A slowly turning test barrel hangs between two stub shafts, and this piece joins each shaft to a flat plate on the barrel's side. From that plate's face, the 24.98 mm shaft passes through with an 8 by 7 by 40 mm key centred at 25 mm, and its 32 mm collar begins at 51 mm; the plate has six M8 threads on a 160 mm circle, the first 30° from the key, and a 6 mm dowel 80 mm from the axis, in line with the key. It passes 50 N m and 410 N from a bearing up to 92 mm away, at the drive end a 6 mm disc, which holds the standing barrel against up to 65 N m, is screwed to its outer end by four M6 on a 46 mm circle, and 60 are needed a year.

The key sets the first check. 50 N m at 12.5 mm radius is 4,000 N, on 3 mm of key height over 32 mm of straight length: 42 MPa. That suits 6061-T6, which is light and quick to machine.

The hub is 51 mm long, so it holds the whole key and ends against the shaft's collar. It is 64 mm in diameter, which leaves metal round the four M6 threads. The plate end is 200 mm across and 14 mm thick. The bearing's 410 N × 92 mm = 38 N m adds about 4 × 38/(6 × 0.16) = 160 N to the most loaded M8 screw. A 4 mm radius eases the step from hub to plate.

It is turned in two set-ups and the keyway is broached. The dowel hole is 6.2 mm, because the dowel only sets the angle. A radial M6 set screw, 30 mm from the plate's face, presses on the key and stops the piece from creeping.

The part in build123d (millimetres):

```python
"""Barrel flange."""

import math
from build123d import *

CLEAR = {4: 4.5, 5: 5.5, 6: 6.6, 8: 9}  # clearance holes
FLANGE_D, FLANGE_T, FLANGE_L, FLANGE_HUB_D, FLANGE_PCD, FLANGE_SET_AT, FLANGE_ROOT_R = 200, 14, 51, 64, 160, 30, 4
DOWEL_HOLE = 6.2
DOWEL_AT = (FLANGE_PCD / 2, 0)
BORE = 25
LEAD_IN = 1
KEY_W = 8
KEYWAY_TO = 15.8
VANE_PCD = 46
VANE_TAP = 12
X, Y, Z = Vector(1, 0, 0), Vector(0, 1, 0), Vector(0, 0, 1)
UP, DOWN = (Align.CENTER, Align.CENTER, Align.MIN), (Align.CENTER, Align.CENTER, Align.MAX)
CUT = Mode.SUBTRACT


def seat(point, z_dir=Z, x_dir=None):
    """A place at a point, with the piece's z along z_dir."""
    return Plane(origin=point, z_dir=z_dir, x_dir=x_dir or (Y if abs(Vector(z_dir).X) > 0.9 else X)).location


def ring(diameter, count, start=0):
    """Points on a bolt circle."""
    return [(diameter / 2 * math.cos(a), diameter / 2 * math.sin(a)) for a in (math.radians(start + 360 * k / count) for k in range(count))]


VANE_SCREWS = ring(VANE_PCD, 4, 45)

with BuildPart() as flange:
    with BuildSketch(Plane.XZ) as section:
        Polygon((BORE / 2, 0), (FLANGE_D / 2, 0), (FLANGE_D / 2, FLANGE_T), (FLANGE_HUB_D / 2, FLANGE_T), (FLANGE_HUB_D / 2, FLANGE_L), (BORE / 2, FLANGE_L), align=None)
        root = section.vertices().sort_by_distance((FLANGE_HUB_D / 2, FLANGE_T))[0]
        chamfer([v for v in section.vertices() if v != root], LEAD_IN)
        fillet(section.vertices().sort_by_distance((FLANGE_HUB_D / 2, FLANGE_T))[0], FLANGE_ROOT_R)
    revolve(axis=Axis.Z)
    Box(KEYWAY_TO, KEY_W, FLANGE_L, align=(Align.MIN, Align.CENTER, Align.MIN), mode=CUT)
    with Locations(*ring(FLANGE_PCD, 6, 30)):
        Hole(CLEAR[8] / 2)
    with Locations(DOWEL_AT):
        Hole(DOWEL_HOLE / 2)
    with Locations(*[(x, y, FLANGE_L) for x, y in VANE_SCREWS]):
        Cylinder(3, VANE_TAP, align=DOWN, mode=CUT)  # M6, for the disc at the drive end
        Cylinder(2.5, VANE_TAP + 1, align=DOWN, mode=CUT)
    with Locations(seat((0, 0, FLANGE_SET_AT), X)):
        Cylinder(3, FLANGE_HUB_D, align=UP, mode=CUT)  # M6, set screw on the key

result = flange.part
```
